The elbow of a lifting arm stands on four threaded studs, so that its axis can be set upright. This part is the fixed base for those studs at the end of the boom.

Datum: the elbow's axis, and the part's underside.
- Boom tube: 88.9 mm across, its axis 23 mm below the underside. It is cut open at that level from 113 mm behind the elbow's axis to its end, 34 mm past it. Upright side plates 10 mm thick flank it.
- Studs: M18, on a square of 194 mm, with spherical washers 38 mm across and nuts on both faces. They must be free to tilt a little.
- A cable plug 15 mm across hangs through on the axis.
- Load: 0.7 kN m of tilting from any side, and 1.3 kN down.
- Welded in, then coated; 60 a year.

Tilting toward one side puts 700 / 0.194 / 2 = 1.8 kN on each of two studs, plus 0.3 kN of weight. They stand 42.5 mm outside the side plates, so the part bends as a short shelf: 4,200 N × 42.5 mm = 179 N m. At 15 mm thick, with two holes taken out, the section has 6,975 mm³ and sees 26 MPa. The thickness is there for stiffness, because any give shows as a leaning elbow.

It is a plain laser-cut square of S355, 226 mm wide with 12 mm corners, welded to tube and side plates. The stud holes are 20 mm for M18, which gives each stud 1 mm all round to tilt on its washers. A 20 mm centre hole passes the plug.

The washers stand 3 mm over the plate's edges. I accept that to keep the elbow small.

The model, in build123d:

```python
"""Lower plate."""

from collections import namedtuple
from build123d import *

NZ = (0, 0, -1)
CUT = Mode.SUBTRACT
SIDES = (-1, 1)
TAP_DRILL = {3: 2.5, 4: 3.3, 5: 4.2, 6: 5, 8: 6.8, 10: 8.5, 12: 10.2}
CLEAR = {3: 3.4, 4: 4.5, 5: 5.5, 6: 6.6, 8: 9, 10: 11, 12: 13.5, 18: 20}


def corners(x, y):
    return [(i * x, j * y) for i in SIDES for j in SIDES]


CABLE_HOLE = 20
LEVEL_W = 226
LEVEL_T = 15
LEVEL_R = 12
STUDS = corners(97, 97)
STUD_D = 18
TAB_L, TAB_W = 200, 40
SLIP_HOLE = 23
Bore = namedtuple("Bore", "at along d depth tap sink ream blind pitch", defaults=(0, 0, False, False, 0))


def outline(*points):
    """A polygon as a face; a third number rounds that corner."""
    flat = [p[:2] for p in points]
    clockwise = sum((b[0] - a[0]) * (b[1] + a[1]) for a, b in zip(flat, flat[1:] + flat[:1])) > 0
    face = Face(Wire.make_polygon(flat[::-1] if clockwise else flat))
    for x, y, r in (p for p in points if len(p) == 3):
        face = face.fillet_2d(r, [face.vertices().sort_by_distance((x, y, 0))[0]])
    return face


def through(points, t, d, tap=False, **more):
    """Bores down through a plate of thickness t."""
    return [Bore((x, y, t), NZ, d, t, t * tap, **more) for x, y in points]


def drill(bores):
    """Drilled holes; a thread is drawn at its major diameter, and a blind hole ends in the drill's point."""
    tools = []
    for b in bores:
        r, core = b.d / 2, TAP_DRILL.get(b.d, b.d) / 2
        mouth = [(b.sink / 2, 0), (r, b.sink / 2 - r)] if b.sink else [(r, 0)]
        floor = [(r, b.tap), (core, b.tap), (core, b.depth), (0, b.depth + 0.6 * core)] if 0 < b.tap < b.depth else [(r, b.depth), (0, b.depth + 0.6 * r * b.blind)]
        tools.append(Plane(b.at, z_dir=b.along) * Solid.revolve(Plane.XZ * outline((0, 0), *mouth, *floor), 360, Axis.Z))
    add(tools, mode=CUT)


LOWER_PLATE_BORES = through(STUDS, LEVEL_T, CLEAR[STUD_D])


def level_plate_blank(upper=False):
    with BuildSketch() as s:
        RectangleRounded(LEVEL_W, LEVEL_W, LEVEL_R)
        if upper:
            RectangleRounded(TAB_L, TAB_W, 4, align=(Align.MAX, Align.CENTER))
        Circle((SLIP_HOLE if upper else CABLE_HOLE) / 2, mode=CUT)
    return s.sketch


with BuildPart() as p:
    extrude(level_plate_blank(), LEVEL_T)
    drill(LOWER_PLATE_BORES)

result = p.part
```
